At each end of a toy robot's coiled cable, a cover must close over the circuit board and lead the cable out on the centre line. The plug's ABS base plate is the datum: 35.1 mm square with 8.8 mm corner radii, from 0 to 1.6 mm. The board above it is 32 mm square, from 4.8 to 5.8 mm, and its fasteners reach 6.4 mm. A bought rubber sleeve snaps into the outlet; its neck is 5.6 mm across and 1.8 mm long, with a 9 mm flange inside 1.2 mm thick. Behind it a 6.5 mm collar, 2 mm long, is crimped on the cable, and five wires need about 6 mm to reach the board. The plug lets go of its cube at a 30 N pull. The cube is 46 mm wide, with a face that is flat over 36.7 mm square, and 20,000 covers are needed a year.

ABS suits both the moulding and an ultrasonic weld to the base. Everything draws in one direction, with the outlet formed by a pin on the core.

The skirt is 37.5 mm square, well inside the cube's outline, and 7.5 mm high, which takes it past the board's fasteners. A seat 35.3 mm square and 1.6 mm deep receives the base plate flush. The program draws the hood after welding, with melt in the gap round the plate; the mould must be cut from the shape with `welded = False`, which has the open gap and a 0.4 mm energy director on the seat's ledge. Above the skirt the hood narrows to 14 mm square at 17 mm height. The sloped walls grow from 1.1 mm at the skirt to about 2 mm at the top.

The height follows from the stack: 17 less a 1.8 mm roof, the 1.2 mm flange and the 2 mm collar leaves the collar's end at 12 mm, and 6.2 mm for the wires. The roof matches the sleeve's neck. A pull passes from collar to flange to roof, where 30 N over π × 9 × 1.8 mm² is only 0.6 MPa in shear. Bending is the greater stress: for a round plate 12.2 mm across, merely supported at its edge and loaded round the 5.6 mm outlet, it is about 1.56 × 30 / 1.8² = 14 MPa, roughly a third of ABS's yield of some 40 MPa.

The part in CadQuery (millimetres):

```python
"""Cable hood."""

import math
import cadquery as cq

DRAFT = 1
FIT = 0.1
SLOPE = math.tan(math.radians(DRAFT))
LEAD_IN = 0.3
DIRECTOR_W, DIRECTOR_TIP, DIRECTOR_H = 0.5, 0.1, 0.4  # energy directors of the ultrasonic welds
MELT_H = (DIRECTOR_W + DIRECTOR_TIP) / 2 * DIRECTOR_H / FIT  # how far a director's melt fills the gap beside it
MODULE_W = 37.5
MODULE_R = 10
WALL, SKIRT_T, BASE_T = 1.8, 1.1, 1.6
HOOD_SKIRT, HOOD_H, HOOD_TOP, HOOD_TOP_R = 7.5, 17, 14, 4
RELIEF_NECK_D = 5.6


def module_r(width):
    """Corner radius of an outline that runs parallel to the skirt's side."""
    return MODULE_R - (MODULE_W - width) / 2


def rounded_square(width, radius, z=0):
    outline = cq.Sketch().rect(width, width).vertices().fillet(radius).reset()
    return outline.moved(cq.Location((0, 0, z)))


def ridge(width, radius, foot=DIRECTOR_W, tip=DIRECTOR_TIP, height=DIRECTOR_H):
    """Ridge that rises from z = 0 along a rounded square; an energy director unless it is sized otherwise."""
    taper = math.degrees(math.atan((foot - tip) / 2 / height))
    outer = (
        cq.Workplane("XY")
        .placeSketch(rounded_square(width + foot, radius + foot / 2))
        .extrude(height, taper=taper)
    )
    inner = (
        cq.Workplane("XY")
        .placeSketch(rounded_square(width - foot, radius - foot / 2))
        .extrude(height, taper=-taper)
    )
    return outer.cut(inner)


def housing_shell(height, welded=None):
    """Drafted side wall with the seat for the base.
    Before welding, the seat's ledge has an energy director; after it, its melt fills the gap round the base. A cemented shell has neither."""
    room, seat = MODULE_W - 2 * WALL, MODULE_W - 2 * SKIRT_T
    inside = (MODULE_W - SKIRT_T) / 2  # between the seat's edge and the outer edge
    shell = (
        cq.Workplane("XY")
        .placeSketch(rounded_square(MODULE_W, MODULE_R))
        .extrude(height, taper=DRAFT)
        .cut(
            cq.Workplane("XY")
            .placeSketch(rounded_square(room, module_r(room)))
            .extrude(height, taper=DRAFT)
        )
        .cut(
            cq.Workplane("XY")
            .placeSketch(rounded_square(seat, module_r(seat)))
            .extrude(BASE_T)
        )
        .faces("<Z")
        .edges(cq.selectors.BoxSelector((-inside, -inside, -1), (inside, inside, 1), boundingbox=True))
        .chamfer(LEAD_IN)
    )
    if welded is None:
        return shell
    line, gap = (room + seat) / 2 - FIT, seat - FIT
    if welded:
        bead = ridge(gap, module_r(gap), FIT, FIT, MELT_H)
    else:
        bead = ridge(line, module_r(line))
    return shell.union(bead.rotate((0, 0, 0), (1, 0, 0), 180).translate((0, 0, BASE_T)))


def roof(less):
    """Solid between the skirt and the top of the hood, smaller by the wall thickness given."""
    return (
        cq.Workplane("XY")
        .placeSketch(
            rounded_square(shoulder - 2 * less, module_r(shoulder) - less, HOOD_SKIRT),
            rounded_square(HOOD_TOP - less, HOOD_TOP_R - less / 2, HOOD_H - less),
        )
        .loft(ruled=True)
    )


welded = True  # as joined to the base; False gives the hood as moulded, with its energy director

shoulder = MODULE_W - 2 * HOOD_SKIRT * SLOPE
hood = (
    housing_shell(HOOD_SKIRT, welded)
    .union(roof(0))
    .cut(roof(WALL))
    .faces(">Z")
    .workplane(origin=(0, 0, HOOD_H))
    .hole(RELIEF_NECK_D)
)

result = hood
```
